Each of our timers plugs into its socket with eleven contact pins, which makes 2.2 million a year. A pin carries up to 5 A at 250 V AC.

Measure from the rear face of the plastic base. Outside, the socket needs a round pin of 2.36 mm diameter, 10 mm long, that finds its way into the contact. The base is 2.6 mm thick here, with a 1.9 mm hole that opens to 2.36 mm for the outer 1.2 mm. Inside, a circuit board lies from 4.6 to 6.2 mm, with a plated hole of 1.6 mm in which the pin is soldered.

Plugging in and pulling out takes up to 80 N over the eleven pins, about 7 N each. None of it may reach the solder joint. The air inside gets to about 80 °C.

At 2.2 million a year, turning would waste metal and time. The pin is cold-headed from brass wire, which conducts and forms well, then nickel plated. All its steps are round and stack along one axis, 17.2 mm in all.

The 2.36 mm body runs 1.2 mm into the base and ends in a shoulder, which takes the push. Behind it a 1.9 mm shank fills the hole. Its end is upset to 2.36 mm, 0.4 mm high, against the inside, and takes the pull. Each face has 1.5 mm2, so 7.3 N presses with about 5 MPa, and the solder is left out of the load path.

The tail is 1.3 mm in diameter, which leaves room for solder in the 1.6 mm hole, and stands 1 mm out of the board. It is the thinnest section: 5 A / 1.33 mm2 = 3.8 A/mm2. The tip tapers to 1.4 mm over 1.4 mm to find the socket's contact.

The model, in build123d:

```python
"""Pin.

z = 0 is at the back of the timer's bezel, where it rests on the cabinet's panel, so the rear face of the base is at z = -53 (BASE_Z); z rises into the base, from tip to tail.
"""

from build123d import *

PIN_D = 2.36
PIN_L = 10
PIN_TIP_D, PIN_TIP_L = 1.4, 1.4
BASE_Z = -53
SEAT_Z = -50.4
PIN_SINK = 1.2
SHANK_D, STAKE_H, TAIL_D, TAIL_Z = 1.9, 0.4, 1.3, -45.8


def pin_profile(staked):
    """Half section from tip to tail. The end of the shank is upset to the pin's diameter."""
    body, shank, tail, tip = PIN_D / 2, SHANK_D / 2, TAIL_D / 2, BASE_Z - PIN_L
    top = SEAT_Z + STAKE_H * (1 if staked else (body**2 - tail**2) / (shank**2 - tail**2))
    end = [(shank, SEAT_Z), (body, SEAT_Z), (body, top)] if staked else [(shank, top)]
    return [(0, tip), (PIN_TIP_D / 2, tip), (body, tip + PIN_TIP_L), (body, BASE_Z + PIN_SINK), (shank, BASE_Z + PIN_SINK), *end, (tail, top), (tail, TAIL_Z), (0, TAIL_Z)]


staked = True

with BuildPart() as pin:
    with BuildSketch(Plane.XZ):
        Polygon(*pin_profile(staked), align=None)
    revolve()

result = pin.part
```
